We need a bracket that carries a driven wheel under a robot's arm and supports its axle on both sides. Origin at the wheel's centre, x outward along the axle, z up; the floor is at z = -20.

The wheel is 40 mm across and 29.5 mm wide, and goes in from below. On the inner side a motor flange seats at x = -18.75: a 17.97 mm spigot, 2.2 mm long, and two M2 screws at 11.5 mm radius, 35 degrees above the horizontal on either side. They are driven from the motor's side. On the outer side a bush sits against a face at x = 15.85, with a 5.03 mm spigot, 1.8 mm long, to be pressed in; the axle's pin ends at x = 17.5.

The arm lies on top at z = 26.5, with M2.5 screws at x = 1 and 12.5 and a nylon M2 screw at x = -15. Loads at the floor are 7 N up and 6 N sideways. Keep 6 mm off the floor. Three a year.

Two bearings on one axle have to line up, and the wheel enters from below, so the shape is an inverted U. A 25 mm slice of 38.1 x 38.1 x 3.2 mm aluminium channel is that shape already. Its 31.7 mm gap leaves 1.1 mm on each side of the wheel, and its legs end 8.4 mm above the floor.

An extrusion's legs are not truly square. So the inner leg is faced by 0.3 mm in the same set-up that bores its 18 mm hole and the bush's seat; the motor then stands square to the axle.

The bush's seat is 5 mm across and 1.9 mm deep, 0.1 mm deeper than the spigot, so that the bush beds on its flange. Behind it a 4.9 mm drilling reaches 2.4 mm. A 2.5 mm hole runs on through the leg.

All screws thread straight into the aluminium: the arm's M2.5 and M2 screws through the 3.2 mm top, the flange's M2 screws through the 2.9 mm left of the inner leg.

CAD program (CadQuery, mm):

```python
"""Bracket. Inverted U round the wheel. The origin is the wheel's centre; x is the axle, outward."""

import math
import cadquery as cq

WHEEL_AT = 127
LEAD_IN = 0.3
M2 = 2
M2_PITCH = 0.4
M25 = 2.5
BRACKET_SIZE = 38.1
BRACKET_WALL = 3.2
BRACKET_W = 25
AXLE_DROP = 26.5
TIP_HOLE_D = 2.5
BRACKET_SCREWS = (1, 12.5)  # from the wheel's mid-plane
FACING = 0.3  # milled off the inner leg as it is bored, so that the motor stands square to the axle
SEAT_D, SEAT_DEPTH = 5, 1.9  # blind seat of the bush
SEAT_DRILL, SEAT_DRILL_DEPTH = 4.9, 2.4
LEG_GAP = BRACKET_SIZE - 2 * BRACKET_WALL
INNER_FACE = WHEEL_AT - BRACKET_SIZE / 2 + FACING
SPIGOT_BORE = 18
EAR_AT = 11.5
EAR_ANGLES = (35, 145)
BOARD_SCREWS = (43.5, 112)  # from the robot's centre, as WHEEL_AT is; only the outer one, the nylon M2, goes into the bracket


def polar(radius, angle):
    return radius * math.cos(math.radians(angle)), radius * math.sin(math.radians(angle))


EARS = [polar(EAR_AT, angle) for angle in EAR_ANGLES]

inner_leg = cq.Workplane("YZ", origin=(INNER_FACE - WHEEL_AT, 0, 0))
outer_leg = cq.Workplane("YZ", origin=(LEG_GAP / 2, 0, 0))
top = cq.Workplane("XY", origin=(0, 0, AXLE_DROP))

bracket = (
    cq.Workplane("XZ")
    .polyline(
        [
            (INNER_FACE - WHEEL_AT, AXLE_DROP - BRACKET_SIZE),
            (INNER_FACE - WHEEL_AT, AXLE_DROP),
            (BRACKET_SIZE / 2, AXLE_DROP),
            (BRACKET_SIZE / 2, AXLE_DROP - BRACKET_SIZE),
            (LEG_GAP / 2, AXLE_DROP - BRACKET_SIZE),
            (LEG_GAP / 2, AXLE_DROP - BRACKET_WALL),
            (-LEG_GAP / 2, AXLE_DROP - BRACKET_WALL),
            (-LEG_GAP / 2, AXLE_DROP - BRACKET_SIZE),
        ]
    )
    .close()
    .extrude(BRACKET_W / 2, both=True)
)
bracket = (
    bracket.copyWorkplane(inner_leg)
    .circle(SPIGOT_BORE / 2)
    .pushPoints(EARS)
    .circle(M2 / 2)
    .cutBlind(BRACKET_WALL)
)
bracket = bracket.faces("<X").edges(cq.selectors.RadiusNthSelector(-1)).chamfer(LEAD_IN)
for diameter, depth in ((TIP_HOLE_D, BRACKET_WALL), (SEAT_DRILL, SEAT_DRILL_DEPTH), (SEAT_D, SEAT_DEPTH)):
    bracket = bracket.cut(outer_leg.circle(diameter / 2).extrude(depth))
bracket = (
    bracket.copyWorkplane(top)
    .pushPoints([(x, 0) for x in BRACKET_SCREWS])
    .hole(M25, BRACKET_WALL)
    .copyWorkplane(top)
    .pushPoints([(BOARD_SCREWS[1] - WHEEL_AT, 0)])
    .hole(M2, BRACKET_WALL + 2 * M2_PITCH)
)

result = bracket
```
